Each wheel of a camera slider runs on two 625 ball bearings, whose outer rings rest against a 2 mm rib inside the wheel. An M5 screw clamps the inner rings to the carriage with about 2 kN. One spacer is needed between the two inner rings and an identical one between the upper bearing and the carriage, where the wheel, flush with its bearing, needs at least 1 mm of air. The inner rings are 5 mm in bore and 8.5 mm across their faces; nothing may touch the bearing beyond that. Yearly need: 2,400.

Length is what matters here. Between the bearings it has to match the 2 mm rib. A shorter ring would let the screw pull the inner rings together and load the balls sideways; a longer one would force the outer rings off the rib. The same 2 mm also holds the wheel clear of the carriage, so one piece serves both places.

At 8 mm outside, it stays on the inner ring's face with 0.25 mm to spare all round. The 5.1 mm bore passes the M5 screw and keeps the ring nearly central. That leaves 29.8 mm² of metal, and 2 kN presses it with 67 MPa. Stainless 303 takes this without settling, so the screw stays tight, and it doesn't rust beside the bearings.

It is drilled and parted off from bar, with plain square ends that keep the full bearing face.

The model, in CadQuery:

```python
"""Wheel spacer."""

import cadquery as cq

WHEEL_W = 12
BEARING_W = 5
SHIM_D, SHIM_BORE, SHIM_T = 8, 5.1, WHEEL_W - 2 * BEARING_W

result = cq.Workplane("XY").circle(SHIM_D / 2).circle(SHIM_BORE / 2).extrude(SHIM_T)
```
